Behind the two pin holes of a mains outlet, something must keep a child's probe from live metal, yet give way to a plug. Sizes are in mm from the pocket's floor, midway between the holes.
- Holes of 5.5 at y = ±9.5; plug pins are 4.8.
- The pocket spans x ±9.8 and y ±13.3, and is 7.2 high, or 7.5 within 6 of each hole's axis, where the outlet's floor is relieved. A stop stands at x = 9.1.
- A track 3.4 wide and 0.4 deep runs along x in the middle, between rails 0.8 high (2.8 where x is below -3.7).
- An earth rivet's head hangs down to z = 4.8 over the centre.
- Blocks 0.3 high stand beyond x = 3.2 near both ends of the pocket; before them the floor is sunk 0.4.
- A coil spring, 3.2 across and 11 long when shut, pushes from x = 9.8 at z = 3.
- Two pins open it; one probe must lock it.
- V-0, 5,000 openings, 400,000 pieces a year.

Two pins must produce a slide and one probe a tilt, so I make a sliding rocker. It is moulded in PA6 V0, which slides well without grease.

Each wing is 6 mm long and covers its 5.5 mm hole. Its 45° ramp turns the pin's push into travel. Clearing a centred 4.8 mm pin takes 3.1 + 2.4 = 5.5 mm; the bridge meets the stop after 5.8 mm.

A round keel of 3.2 mm runs in the track and is also the tilting axis. The wings' undersides lie 1.2 mm above the floor. At 4° a tip, 13 mm out, has dropped 0.9 mm and faces the block; at 7° it rests in the sunk floor. The end faces lean by the same 7°, and the upper tips are cut away to clear the outlet's floor.

The bridge stops at z = 4.5, under the rivet. The keel's back is flush with it, so no edge can hook behind the head. A round-bottomed notch seats the spring.

CAD program (FreeCAD, mm):

```python
"""Shutter, shut. The pocket's floor lies at z = PLATE_TOP here, not at z = 0."""

import math
import FreeCAD as App
import Part
from FreeCAD import Vector

DRAFT = 0.5
MOUTH = 0.3
PLATE_TOP = 13.8
POCKET_X = 9.8
POCKET_Y = 13.3
SINK = 0.4  # of the pocket's floor, under the shutter's keel and wing tips
SHUTTER_TRAVEL, SHUTTER_ROCK, SHUTTER_PLAY = 5.8, 7, 0.3
KEEL_R = 1.6
KEEL_Z, SPRING_Z = PLATE_TOP - SINK + KEEL_R, 16.8  # their axes
WING_Z, WING_FRONT, WING_REAR, WING_IN, BRIDGE_TOP = KEEL_Z, -3.1, 2.9, 4.6, 18.3
RAMP_ANGLE, RAMP_LAND, RAMP_RISE = 45, 0.5, 4.6
BRIDGE_Y = 5.1  # the bridge runs into the wings over its whole height
TIP_L, TIP_DROP = 3.3, 0.5
HOLLOW_X, HOLLOW_Y, HOLLOW_W, HOLLOW_L, HOLLOW_H = 0.9, 7, 1.8, 6, 1.8
SPRING_D = 3.2
SPRING_FITTED = 11
SPRING_PLAY, CRADLE_L = 0.15, 0.7
SPRING_SEAT = POCKET_X - SPRING_FITTED
LEAN = math.tan(math.radians(DRAFT))


def prism(points, direction):
    """A straight prism on the polygon through these points."""
    return Part.Face(Part.makePolygon(points + points[:1])).extrude(direction)


def rib(x, y, length, width, root, tip):
    """A straight wall with draft, its length along x and its width along y."""
    wires = []
    for z, inset in ((root, 0), (tip, LEAN * abs(tip - root))):
        dx, dy = length / 2 - inset, width / 2 - inset
        corners = [Vector(x + i * dx, y + j * dy, z) for i, j in ((-1, -1), (1, -1), (1, 1), (-1, 1))]
        wires.append(Part.makePolygon(corners + corners[:1]))
    return Part.makeLoft(wires, True, True)


def spring_notch():
    """The round-bottomed notch that the shutter's spring lies in, from its seat to the pocket's rear wall."""
    r, top = SPRING_D / 2 + SPRING_PLAY, SPRING_Z + SPRING_D
    left, right = Vector(SPRING_SEAT, -r, SPRING_Z), Vector(SPRING_SEAT, r, SPRING_Z)
    top_left, top_right = Vector(SPRING_SEAT, -r, top), Vector(SPRING_SEAT, r, top)
    outline = Part.Wire([
        Part.Arc(left, Vector(SPRING_SEAT, 0, SPRING_Z - r), right).toShape(),
        Part.LineSegment(right, top_right).toShape(),
        Part.LineSegment(top_right, top_left).toShape(),
        Part.LineSegment(top_left, left).toShape(),
    ])
    return Part.Face(outline).extrude(Vector(SPRING_FITTED, 0, 0))


def wing_hollows():
    """The cores that keep the shutter's wings thin."""
    return [rib(HOLLOW_X, y, HOLLOW_W, HOLLOW_L, WING_Z, WING_Z + HOLLOW_H) for y in (-HOLLOW_Y, HOLLOW_Y)]


def make_shutter():
    """A sliding rocker: two pins on its ramps push it along its own +x, a single probe tips it against a block."""
    span, top = POCKET_Y - SHUTTER_PLAY, WING_Z + RAMP_LAND + RAMP_RISE
    crest = WING_FRONT + RAMP_RISE / math.tan(math.radians(RAMP_ANGLE))
    rock = math.tan(math.radians(SHUTTER_ROCK))

    # The two wings.
    ramp = prism([
        Vector(WING_FRONT, 0, WING_Z),
        Vector(WING_REAR, 0, WING_Z),
        Vector(WING_REAR - LEAN * (top - WING_Z), 0, top),
        Vector(crest, 0, top),
        Vector(WING_FRONT, 0, WING_Z + RAMP_LAND),
    ], Vector(0, -POCKET_Y, 0))
    inset = rock * (top - WING_Z)
    flanks = prism([
        Vector(-POCKET_X, -span, WING_Z),
        Vector(-POCKET_X, -WING_IN, WING_Z),
        Vector(-POCKET_X, -WING_IN - inset, top),
        Vector(-POCKET_X, -span + inset, top),
    ], Vector(2 * POCKET_X, 0, 0))
    wing = ramp.common(flanks)
    # Each tip falls away, so that the rising wing clears the well's floor.
    wing = wing.cut(prism([
        Vector(-POCKET_X, TIP_L - span, top),
        Vector(-POCKET_X, -span - TIP_L, top),
        Vector(-POCKET_X, -span - TIP_L, top - 2 * TIP_DROP),
    ], Vector(2 * POCKET_X, 0, 0)))
    other_wing = wing.mirror(Vector(0, 0, 0), Vector(0, 1, 0))

    # The bridge between them, whose rear stops on the spring's cradle
    front, rear = WING_FRONT - MOUTH, POCKET_X - CRADLE_L - SHUTTER_TRAVEL
    bridge = rib((front + rear) / 2, 0, rear - front, 2 * BRIDGE_Y, WING_Z, BRIDGE_TOP)

    # The round keel, and its back: flush with the bridge up to the nose, so that no edge can hook behind the earth rivet's head
    left, right = Vector(-POCKET_X, -KEEL_R, KEEL_Z), Vector(-POCKET_X, KEEL_R, KEEL_Z)
    half_round = Part.Wire([
        Part.Arc(left, Vector(-POCKET_X, 0, KEEL_Z - KEEL_R), right).toShape(),
        Part.LineSegment(right, left).toShape(),
    ])
    keel = Part.Face(half_round).extrude(Vector(POCKET_X + rear, 0, 0))
    back_y = KEEL_R - rock * (BRIDGE_TOP - KEEL_Z)
    back = prism([
        left,
        right,
        Vector(-POCKET_X, back_y, BRIDGE_TOP),
        Vector(-POCKET_X, -back_y, BRIDGE_TOP),
    ], Vector(POCKET_X, 0, 0))
    shutter = bridge.multiFuse([wing, other_wing, keel, back]).removeSplitter()

    # The notch for the spring, and hollows under the wings
    for core in [spring_notch(), *wing_hollows()]:
        shutter = shutter.cut(core)
    return shutter.removeSplitter()


result = make_shutter()
Part.show(result)
```
